- Carries torque from a toy's gearbox down to a bevel gear, and keeps the swivelling turret between them upright.
- Datum: the shaft's axis, z = 0 at the upper end of the bevel gear's hub, z up.
- Bevel gear: bore 1.98 mm, from z = -5.5 to 0, pressed on from below.
- Turret: a 3.2 mm bore from z = 0.05 to 16.8; shaft and turret turn independently.
- Spur gear: bore 1.98 mm, hub from z = 17 to 24.3, pressed on from above.
- Upper bearing: 2.2 mm bore in plastic, from z = 24.5 to 27.5.
- Both gears need a positive stop, so that presses need no gauge.
- Torque 14 mN·m rated, 61 mN·m at stall. About 110 to 130 rpm, in grease.
- 200,000 shafts a year.

Two gears with 2 mm bores and a 3.2 mm bore between them ask for a stepped shaft. I cold-head it from C45 wire: the ends are extruded down from the 3 mm middle, so no metal is cut away at this volume.

- The 3 mm middle is 17 mm long. Its two shoulders are the gears' stops and set the turret's end play at 0.25 mm.
- The ends are 2 mm: 5.3 mm long below and 10.1 mm above. The lower end stops 0.2 mm inside the bevel gear, and the upper one 0.4 mm below the bearing's top.
- Stall stress in the 2 mm ends is 16 × 61 / (π × 2³) = 39 MPa, far below what C45 carries.
- Knurls lie only under the two gears. The middle and the upper bearing stay smooth, because plastic runs on them.
- Both ends have a small chamfer that leads them into the gears.

The model, in FreeCAD:

```python
"""Drive shaft, z up; the brief's z = 0 is at z = 22.5 here. The knurls under the bevel gear and the spur gear are not drawn."""

import FreeCAD as App
import Part
from FreeCAD import Vector

WALL = 1.6
PLAY = 0.2  # running clearance in moulded parts
LEAD_IN = 0.3
SHAFT_D = 2
SHANK_D = 3
BEVEL_FRONT = 3
BEVEL_HUB = 8.5
THRUST_D = 4.2  # across the optional flange, which this shaft does not have
TYRE_D = 28
AXLE_Z = TYRE_D / 2
JOURNAL_Z = 39.3
BOX_ROOF_Z = 48.4
GEAR_Z0 = JOURNAL_Z + PLAY
SHAFT_STEPS = (AXLE_Z + BEVEL_FRONT + PLAY, AXLE_Z + BEVEL_HUB, GEAR_Z0, BOX_ROOF_Z + WALL - 0.4)


def outline(*corners):
    """A closed outline; on the XZ plane its corners are (radius, height), ready to revolve."""
    points = [Vector(r, 0, z) for r, z in corners]
    return Part.Face(Part.makePolygon(points + points[:1]))


def shaft_profile(start, low, high, end, flange=None):
    """Thin chamfered ends, and a thick middle between the shoulders low and high; a flange reaches from that place to high."""
    r, shank = SHAFT_D / 2, SHANK_D / 2
    shoulder = [(shank, flange), (THRUST_D / 2, flange), (THRUST_D / 2, high)] if flange else [(shank, high)]
    return [(0, start), (r - 0.2, start), (r, start + LEAD_IN), (r, low), (shank, low), *shoulder, (r, high), (r, end - LEAD_IN), (r - 0.2, end), (0, end)]


shaft = outline(*shaft_profile(*SHAFT_STEPS)).revolve(Vector(0, 0, 0), Vector(0, 0, 1), 360)

result = shaft
Part.show(result)
```
